Twelve motor leads rise through the hollow axis of a robot's turntable and must be held just above it, so that they twist below that point and not above.

Datum: the turning axis, with z 0 on the turntable's top face.

- The face offers two M6 threads at x ±22, y −62, and reaches 86 mm from the axis.
- A plastic pipe clamp, 71 mm wide and 30 mm high, holds the leads on the axis. Its back lies at y −29 and its middle at z 39.
- The clamp's two M6 screws, at x ±26, reach 6 mm behind its back.
- A seal, 60 mm across, lies flush in the face round the axis. Do not press on it.
- The leads turn ±170°. Allow for a 200 N pull by hand in any direction.
- Inside a closed housing; 300 a year.

A horizontal face and a vertical clamp back call for an angle, and one bend in 4 mm plate makes it. Laser cutting and a press brake need no tooling of their own at 300 a year.

A pull up and back over the foot is the worst. It acts where the leads leave the clamp, on the axis at z 54, and square to the line from there to the foot screws, which is √(62² + 54²) = 82 mm long: 200 N x 82 mm = 16.4 N m. Across the two 6.6 mm holes the foot keeps (76 − 13.2) x 4² / 6 = 167 mm³, so it sees 98 MPa. S355 carries that easily.

The upright is tapped M6, so there are no loose nuts behind the clamp. Four millimetres give four turns of thread, enough for screws that only close a plastic clamp. The width of 76 mm backs the whole clamp, and the upright ends level with its top at z 54. The bend's inner radius equals the plate's thickness, and the bend rises before it reaches the seal. Zinc plating follows tapping.

The part in OpenSCAD (millimetres):

```openscad
// Clamp bracket. The turning axis is the z axis, and the turntable's top face lies at z 246.

$fn = 96;
eps = 0.1;

M6 = 6;
M6_CLEAR = 6.6;

MOTOR_1_FACE = 246;
BIG_CLAMP_HEIGHT = 58;
BIG_CLAMP_HOLES = [-26, 26];
CLAMP_L = 30;
// plate, inner radius of the bend, width, and y of the foot's end
ANGLE_T = 4;
ANGLE_R = 4;
ANGLE_W = 76;
ANGLE_TOE = -78;
CORNER_R = 4;
TOP_CLAMP_Z = 285;
TOP_CLAMP_JOINT = -BIG_CLAMP_HEIGHT / 2;
ANGLE_BOLTS = [[-22, -62], [22, -62]];

ANGLE_BEND = TOP_CLAMP_JOINT - ANGLE_T - ANGLE_R;
ANGLE_ROOT = MOTOR_1_FACE + ANGLE_T + ANGLE_R;
ANGLE_TOP = TOP_CLAMP_Z + CLAMP_L / 2;

half = ANGLE_W / 2;

// Points on the bend, from angle a to angle b.
function bend(r, a, b, n = 24) =
    [for (i = [0:n]) let (t = a + (b - a) * i / n)
        [ANGLE_BEND + r * cos(t), ANGLE_ROOT + r * sin(t)]];

// The bent plate seen from the side: y across, z up.
module section() {
    polygon(concat(
        [[ANGLE_TOE, MOTOR_1_FACE]],
        bend(ANGLE_R + ANGLE_T, -90, 0),
        [[TOP_CLAMP_JOINT, ANGLE_TOP], [TOP_CLAMP_JOINT - ANGLE_T, ANGLE_TOP]],
        bend(ANGLE_R, 0, -90),
        [[ANGLE_TOE, MOTOR_1_FACE + ANGLE_T]]
    ));
}

// Cutter that rounds a plate's corner; the corner is at the origin, the plate toward -x and -y.
module corner(r) {
    linear_extrude(ANGLE_T + 2 * eps, center = true)
        difference() {
            translate([-r, -r]) square(r + eps);
            translate([-r, -r]) circle(r);
        }
}

difference() {
    rotate([90, 0, 90])
        linear_extrude(ANGLE_W, center = true)
            section();

    for (side = [0, 1]) mirror([side, 0, 0]) {
        // corners of the foot
        translate([half, ANGLE_TOE, MOTOR_1_FACE + ANGLE_T / 2])
            mirror([0, 1, 0])
                corner(CORNER_R);
        // corners of the upright plate
        translate([half, TOP_CLAMP_JOINT - ANGLE_T / 2, ANGLE_TOP])
            rotate([90, 0, 0])
                corner(CORNER_R);
    }

    // holes for M6
    for (p = ANGLE_BOLTS)
        translate([p[0], p[1], MOTOR_1_FACE - eps])
            cylinder(d = M6_CLEAR, h = ANGLE_T + 2 * eps);

    // M6 threads
    for (x = BIG_CLAMP_HOLES)
        translate([x, TOP_CLAMP_JOINT + eps, TOP_CLAMP_Z])
            rotate([90, 0, 0])
                cylinder(d = M6, h = ANGLE_T + 2 * eps);
}
```
